A delivery robot's wheel carriers rock on pivots, and each pivot needs an inner journal that stands still while the carrier swings 4 degrees each way. We need 1,500 a year.

Measure from the middle of the carrier, which is 40 mm wide. A flanged composite bush is pressed in from each side: bore 12 mm, 12 mm long, with a flange 1 mm thick. The flanges' outer faces are therefore 42 mm apart. Outside them stand the two ears of a steel fork, each 4 mm thick. A shoulder screw, 8 f9 with a 50 mm shoulder and M6 thread, passes through ears and journal, and its nut draws the ears together. The carrier must stay free when that nut is tight.

The worst load is 2.8 kN on one bush, when castors strike a door sill. Indoor use, mopped floors, no regreasing.

The journal must clamp solid between the ears and still leave the bushes free, so its length does the work. At 42.3 mm it is 0.3 mm longer than the distance over the flanges, which is the carrier's end play. With two 4 mm ears alone the stack would be 50.3 mm against a 50 mm shoulder, and that 0.3 mm is too little. The shoulder may be 0.25 mm over length and each ear about 0.2 mm thin; the nut would then stop on the shoulder's end and leave the sleeve 0.35 mm loose. So a shim ring 8 x 14 x 1 mm goes under each screw's head: the stack is then 51.3 mm, and at worst 50.9 mm against 50.25 mm, so the nut grips the sleeve first. The shoulder still reaches 2.7 mm into the far ear. The ring is bought; the model below is the sleeve alone.

The outside is 11.97 mm, for 0.03 mm of play in the 12 mm bushes. The bore is 8 mm and fits the screw's shoulder, which lines the sleeve up with both ears. That leaves a wall of about 2 mm.

The load gives 2,800 / (12 x 11) = 21 MPa on the bush. A dry bush needs a hard, smooth partner, so the sleeve is turned from C45, hardened, then ground outside and in the bore. Chamfers of 0.4 mm lead it into the bushes.

The part in OpenSCAD (millimetres):

```openscad
// Pivot sleeve. Its axis is z and one end lies at z = 0, so the carrier's middle is at z = pivot_l / 2.

$fn = 96;

arm_w = 40;
bush_bore = 12;
bush_wall = 1;
// fitted with a shim ring 8 x 14 x 1 under the screw's head, so that the nut clamps the sleeve
pivot_d = bush_bore - 0.03;
pivot_bore = 8;
pivot_l = arm_w + 2 * bush_wall + 0.3;

r = pivot_d / 2;
bore = pivot_bore / 2;

rotate_extrude()
    polygon([
        [bore, 0],
        [r - 0.4, 0],
        [r, 0.4],
        [r, pivot_l - 0.4],
        [r - 0.4, pivot_l],
        [bore, pivot_l]
    ]);
```
